- Job: in a toy robot whose legs swing freely from the pelvis, it makes one leg go back as the other comes forward, and so keeps the body upright.
- Datum: its pivot; x across the robot, y to the back, z up.
- Pivot: two 4.25 mm holes on the z axis, in pelvis ribs that span 2.25 to 3.55 mm above and below the datum.
- Legs: each has a slot 4.3 mm wide (y) and 5 mm high, through a wall at x = 31.5 to 33.3 on its side. The slots move 2.1 mm fore and aft, oppositely, and tilt 10° about x.
- Openings in the pelvis wall, x = 26 to 31 each side: 8.8 mm wide, 5 mm high.
- Centring springs at x = +21, before and behind: 7.2 mm outside, 4.8 inside, ending at y = ±2.5, 20 N each at rest.
- Worst case: both ends forced 2.1 mm the same way.
- 100,000 a year.

The hard case is bending, not strength at rest. A straight bar 7.6 mm wide with its ends forced 2.1 mm would see 1.5 x 7.6 x 2.1 / 32.6² x 2,700 MPa = 61 MPa at the root. So the arms taper from 7.6 to 2.4 mm in width, which spreads the bend. I estimate 40 N at the plain arm's end and 49 N at the other, where the springs resist the bend. The worst place is x = 27, 3.2 mm wide and 3.6 thick: 6 x 49 x 5.6 / (3.6 x 3.2²) = 45 MPa. That is under acetal's yield of about 65 MPa; how often the arm bears it is to be tested. Acetal takes repeated bending and slides dry in the slots.

The ends are 4.16 mm balls, because the slots tilt while the arm turns, and a square end would bind. At the pivot the arms are 4 mm thick, leaving 0.25 mm to each rib. The pivot stubs are about 4.0 mm in the ribs' holes.

On one arm, two 7 mm pads carry the springs, and 4.5 mm spigots centre them. The moulding parts on its middle plane, so stubs and arms draft both ways, and a 1.7 mm core runs through the pivot.

CAD program (CadQuery, mm):

```python
"""Rocker. Couples the legs in opposite phase, and so holds the torso upright; tapered, it sees about 45 MPa when both ends are forced 2.1 mm the same way. Its springs face each other, and leave it unbent at rest."""

import math
import cadquery as cq

DRAFT = 1.0
PIN_DRAFT = 0.7
ROCKER_T = 4
ROCKER_END = 32.6
ROCKER_SPRING_X = 21
ROCKER_SPRING_Y = (2.5, 18.5)
ROCKER_PLAN = ((4, -3.8), (13, -3.1), (21, -2.3), (27, -1.6), (32.5, -1.2), (32.5, 1.2), (27, 1.6), (21, 2.3), (13, 3.1), (4, 3.8))


def tan(degrees):
    return math.tan(math.radians(degrees))


def both(points):
    """An outline from its right half."""
    return [*points, *((-x, y) for x, y in reversed(points))]


def inset(points, distance):
    """A counterclockwise outline moved inward, with sharp corners."""
    flat = [cq.Vector(x, y) for x, y in points]
    moved = []
    for k, p in enumerate(flat):
        a, b = (p - flat[k - 1]).normalized(), (flat[(k + 1) % len(flat)] - p).normalized()
        scale = distance / (1 + a.dot(b))
        moved.append((p.x - (a.y + b.y) * scale, p.y + (a.x + b.x) * scale))
    return moved


half = ROCKER_T / 2
plan = both(ROCKER_PLAN)

# Arm: drafted both ways from the middle plane, thinner towards its ends
arm = (
    cq.Workplane("XY")
    .polyline(plan).close()
    .workplane(offset=3)
    .polyline(inset(plan, 3 * tan(DRAFT))).close()
    .loft(ruled=True)
    .mirror("XY", union=True)
)
side_view = (
    cq.Workplane("XZ")
    .polyline(both([(25, -half), (ROCKER_END + 1, -1.1), (ROCKER_END + 1, 1.1), (25, half)])).close()
    .extrude(5, both=True)
)

# Pivot pins and their bore, seams turned clear of the arm's edges
pin_plane = cq.Workplane("XZ").transformed(rotate=(0, 37, 0))
pin_tip = 4.05 / 2 - 5 * tan(PIN_DRAFT)
pins = (
    pin_plane
    .polyline([(0, -5), (pin_tip, -5), (4.05 / 2, 0), (pin_tip, 5), (0, 5)]).close()
    .revolve(360, (0, 0), (0, 1))
)
bore_mouth = 1.7 / 2 + 6 * tan(PIN_DRAFT)
bore = (
    pin_plane
    .polyline([(0, -6), (bore_mouth, -6), (1.7 / 2, 0), (bore_mouth, 6), (0, 6)]).close()
    .revolve(360, (0, 0), (0, 1))
)

# Spring seat with its tapered post
seat_y = ROCKER_SPRING_Y[0]
spring_seat = (
    cq.Workplane("XY", origin=(ROCKER_SPRING_X, 0, 0))
    .transformed(rotate=(0, 37, 0))
    .polyline([
        (0, 1.2),
        (3.5, 1.2),
        (3.5, seat_y),
        (4.5 / 2 - (seat_y - 2) * tan(2), seat_y),
        (4.5 / 2 - seat_y * tan(2), seat_y + 2),
        (0, seat_y + 2),
    ]).close()
    .revolve(360, (0, 0), (0, 1))
)

ends = cq.Workplane("XY").pushPoints([(-ROCKER_END, 0), (ROCKER_END, 0)]).sphere(2.08)

result = (
    arm.intersect(side_view)
    .union(pins)
    .union(ends)
    .union(spring_seat)
    .union(spring_seat.mirror("XZ"))
    .cut(bore)
)
```
